Two folding blades must be held on top of a drone's motor. Datum: the motor's axis and its top face, from which the shaft's head stands up, 15.96 mm across and 4 mm high, among M4 threads at (±6, ±16). The blades swing on 8 mm shoulder screws, 25 mm long in the shoulder with M6 ends, at x = ±32. Each blade's eye is 14 mm thick and 32 mm wide, and lies between two 1 mm washers with a spring washer squeezed to 0.8 mm. A strap 4.76 mm thick lies over both eyes and holds the screws' upper ends. Each blade pulls outward with 4.4 kN at top speed; together they lift 245 N and take 11 N m. Any strap must fit any hub. Rain, dust and chemical mist; 800 a year.

The blade's pull decides this part. The eye's middle is 8 mm above the hub's top face, so the hub takes about 2.4 kN of the 4.4 kN and the strap the rest. The shoulder stands 25 - 4.76 - 16.8 = 3.44 mm deep in an 8 mm seat: 2,400 / (8 × 3.44) = 87 MPa of bearing pressure. 7075-T6 carries that easily. The hub is milled and anodised.

The base is 14 mm high, 44 mm across the middle and narrowing to 24 mm at the blade screws. A 26 × 20 mm post rises 16.8 mm, the height of eye and washers, and carries the strap on two M4 screws. It ends 3 mm short of the eyes.

A 16 mm recess below centres the hub on the shaft's head. The two blade seats are held in position within 0.03 mm and the strap's holes within 0.05 mm, which together makes 0.08 mm. With strap holes of 8 H7 the largest shoulder, 7.987 mm, has only 2 × 0.013 = 0.026 mm of play in the smallest seat and hole: 0.054 mm too little, so that some straps would have to be selected. The strap's designer is therefore asked to open both holes to 8.06 to 8.08 mm and to hold them within the same 0.05 mm. The least play is then 0.013 + 0.073 = 0.086 mm, and any such strap fits any hub. Until the holes are opened, that need is missed. The hub's seats stay at 8 mm, since they carry the larger share of the pull.

The model, in CadQuery:

```python
"""Propeller hub."""

import math
import cadquery as cq

PLATE = 4.76
PITCH = {3: 0.5, 4: 0.7, 5: 0.8, 6: 1, 8: 1.25}
CLEAR = {3: 3.4, 4: 4.5, 5: 5.5, 6: 6.6}
SHAFT_HEAD = 16
SHAFT_HEAD_H = 4
BLADE_PIN, HUB_R, HUB_END_R, HUB_H = 32, 22, 12, 14
HUB_SCREW, HUB_POST, HUB_POST_R, STRAP_SCREW = (6, 16), (26, 20), 4, 8
ROOT_T = 14
ROOT_WASHER = 1
WAVE_GAP = 0.8
BLADE_BOLT = 25
BLADE_BOLT_D = 8
POST_H = ROOT_T + 2 * ROOT_WASHER + WAVE_GAP
SIDES = (1, -1)


def tapped(m, deep):
    """A coarse thread so deep, drilled three pitches further."""
    r, depth = round(m - PITCH[m], 1) / 2, deep + 3 * PITCH[m]
    tip = depth + r / math.tan(math.radians(59))
    outline = [(0, 0), (m / 2, 0), (m / 2, -deep), (r, -deep), (r, -depth), (0, -tip)]
    return cq.Workplane("XZ").polyline(outline).close().revolve(360, (0, 0, 0), (0, 1, 0))


BOLT_SUNK = BLADE_BOLT - POST_H - PLATE  # the shoulder stands so deep in the hub

# where the straight flanks touch the round middle and the round ends
c = (HUB_R - HUB_END_R) / BLADE_PIN
s = math.sqrt(1 - c**2)
mid_x, mid_y = HUB_R * c, HUB_R * s
end_x, end_y = BLADE_PIN + HUB_END_R * c, HUB_END_R * s

post = (
    cq.Workplane("XY", origin=(0, 0, HUB_H))
    .rect(*HUB_POST)
    .extrude(POST_H)
    .edges("|Z")
    .fillet(HUB_POST_R)
)

hub = (
    cq.Workplane("XY")
    .moveTo(end_x, end_y)
    .lineTo(mid_x, mid_y)
    .threePointArc((0, HUB_R), (-mid_x, mid_y))
    .lineTo(-end_x, end_y)
    .threePointArc((-BLADE_PIN - HUB_END_R, 0), (-end_x, -end_y))
    .lineTo(-mid_x, -mid_y)
    .threePointArc((0, -HUB_R), (mid_x, -mid_y))
    .lineTo(end_x, -end_y)
    .threePointArc((BLADE_PIN + HUB_END_R, 0), (end_x, end_y))
    .close()
    .extrude(HUB_H)
    .union(post)
    .cut(cq.Workplane("XY").circle(SHAFT_HEAD / 2).extrude(SHAFT_HEAD_H + 1))
)

hub = (
    hub.copyWorkplane(cq.Workplane("XY", origin=(0, 0, HUB_H)))
    .pushPoints([(k * BLADE_PIN, 0) for k in SIDES])
    .cboreHole(6, BLADE_BOLT_D, BOLT_SUNK)
    .copyWorkplane(cq.Workplane("XY", origin=(0, 0, HUB_H)))
    .rarray(2 * HUB_SCREW[0], 2 * HUB_SCREW[1], 2, 2)
    .hole(CLEAR[4])
)

for k in SIDES:
    hub = hub.cut(tapped(4, 9).translate((k * STRAP_SCREW, 0, HUB_H + POST_H)))

result = hub
```
